Heavy steel doors on an outdoor substation can sink at their free edge over the years. A small rest below each of two doors must carry such a leaf as it swings shut.

- Datum: an M8 thread in the base channel's vertical outer face.
- The channel and the door sill above it form one flush face, up to 47 mm above the thread.
- A leaf that hangs true has its lower edge, 28 mm thick, 52 mm above the thread. It swings in from outside and, once shut, stands behind the flush face. The rest must not touch it.
- A leaf that has sunk by 1 mm must find support from 50 mm before it is shut until 15 mm before.
- Load: the whole weight of the larger leaf, 1.05 x 1.94 m and about 50 kg, so 500 N.
- Rain, and rubbing at each closing.
- 400 a year.

Steel slides on the ledge each time a sunken door is shut, and would soon wear through paint. I make the rest of stainless steel 304, left bare.

It is an angle 44 mm wide, laser cut from 4 mm sheet, folded once, ground at the tip and tumbled. The upright leg lies against channel and sill. The ledge stands 28 mm out, with its top 51 mm above the bolt, so a true leaf clears it by 1 mm. Beyond the bend its top is flat for 15 mm, then slopes down to the tip.

A leaf that has sunk by more than 1 mm would strike a square tip end-on and couldn't shut. So the top of the tip has a ramp ground on it, 5 mm long and 2 mm deep, which lifts leaves sunk by up to 3 mm. The flat ends 23 mm out, and still supports a leaf 50 mm before it is shut, whose inner edge is 50 - 28 = 22 mm out.

The worst load is 500 N on the ledge's tip, 26 mm from the middle of the leg. The leg is weakest at its bolt hole, where 35 x 4 mm remain: 500 x 26 / (35 x 4² / 6) = 139 MPa, below the 205 MPa yield of 304.

One M8 bolt is enough, as the leg's foot bears on the channel 14 mm below it. The 9 mm hole lets the fitter set the height by 0.5 mm either way.

The model, in CadQuery:

```python
"""Door rest. Its ledge takes the leaf's weight as it shuts."""

import cadquery as cq

REST_Z = 108
LEAF_Z = (160, 2095)

t = 4
radius = t  # Inside radius: one thickness.
top = LEAF_Z[0] - 1 - REST_Z
bend = radius + t
ramp = 5, 2  # Length and depth, ground on the tip to lift a sunken leaf.

# A bent strip.
result = (
    cq.Workplane("YZ")
    .moveTo(0, -14)
    .lineTo(0, top - bend)
    .tangentArcPoint((-bend, top), relative=False)
    .lineTo(ramp[0] - 28, top)
    .lineTo(-28, top - ramp[1])
    .lineTo(-28, top - t)
    .lineTo(-bend, top - t)
    .tangentArcPoint((-t, top - bend), relative=False)
    .lineTo(-t, -14)
    .close()
    .extrude(44 / 2, both=True)
)

result = result.cut(cq.Workplane("XZ").circle(9 / 2).extrude(t))
```
